Closes the side of a rental robot over its drive wheel. Pallet trucks will scrape it, so it is a part that gets replaced. x is from the robot's centre plane, y along it from the drive axle, z from the floor, in mm.

- Seats on steel flanges at x = 297, with M4 threads at y = ±178, z = 68 and 148. The welded frame may be out by half a millimetre.
- The front and rear covers end at y = ±310, run from z = 43 to 191, and have 6 mm rounded top edges; it must line up with them.
- The wheel's motor reaches x = 290 and gives off heat.
- A Wi-Fi antenna, 70 x 18, is stuck to its inside at y = 232 and must work through it.
- Indoors, 10 to 40 °C. 1,000 a year; little money for tools.

The antenna rules out metal, and the small tooling budget rules out a large mould. The shape has only one bend, so it is routed from 3 mm ABS sheet and bent hot over a form. A laser would melt the edges and give off hydrogen cyanide.

The face is 148 mm high and 618 mm long, which leaves a 1 mm seam at each end. The top turns inward by 35 mm with an outer radius of 6 mm, carrying on the neighbours' edge and stiffening the long sheet.

At 3 mm thick its outside is at x = 300 and the motor keeps 7 mm of air. Fifteen slots of 4 x 36 mm, at 12 mm pitch beside the top of the wheel, let the heat out.

The four screw holes are 6 mm for M4. Over 356 mm and 30 °C the ABS grows by about 0.9 mm, 0.45 at each end, and the frame's error may add 0.5, which makes 0.95. The holes leave 1.0 round the screw; at 5.5 mm they would leave only 0.75, and at worst the cover would lack 0.2 mm at each end, bind and perhaps bow. Washers of 9 mm under the screw heads cover the holes even with the screw at one side. The cover is symmetrical end to end, so one spare fits both sides.

The part in CadQuery (millimetres):

```python
"""Side cover. With a row of vents. Its outer face is x = 0, which lies 300 from the robot's centre plane; y and z are the robot's."""

import cadquery as cq

COVER_HOLE = 6  # for M4 with a 9 mm washer, with room for plastic to grow and for the welded frame's error
LENGTH = 820
COVER_Z0, COVER_Z1, COVER_T, COVER_EDGE = 43, 191, 3, 6
COVER_DEPTH, COVER_SEAM, COVER_FLANGE = 100, 1, 35
BULKHEAD_Y = 160
ARCH_FLANGE = 28
SIDE_SCREW_Z = (68, 148)
COVER_Y = LENGTH / 2 - COVER_DEPTH
SIDE_SCREW_Y = BULKHEAD_Y + ARCH_FLANGE - 10

SIDE_SCREWS = [(i * SIDE_SCREW_Y, z) for z in SIDE_SCREW_Z for i in (-1, 1)]

cover = (
    cq.Workplane("XZ")
    .moveTo(0, COVER_Z0)
    .lineTo(0, COVER_Z1 - COVER_EDGE)
    .tangentArcPoint((-COVER_EDGE, COVER_Z1), relative=False)
    .lineTo(-COVER_FLANGE, COVER_Z1)
    .lineTo(-COVER_FLANGE, COVER_Z1 - COVER_T)
    .lineTo(-COVER_EDGE, COVER_Z1 - COVER_T)
    .tangentArcPoint((-COVER_T, COVER_Z1 - COVER_EDGE), relative=False)
    .lineTo(-COVER_T, COVER_Z0)
    .close()
    .extrude(COVER_Y - COVER_SEAM, both=True)
)
holes = cq.Workplane("YZ").pushPoints(SIDE_SCREWS).circle(COVER_HOLE / 2).extrude(4, both=True)
windows = (
    cq.Workplane("YZ")
    .pushPoints([(12 * k, 128) for k in range(-7, 8)])
    .slot2D(36, 4, 90)
    .extrude(4, both=True)
)

result = cover.cut(holes).cut(windows)
```
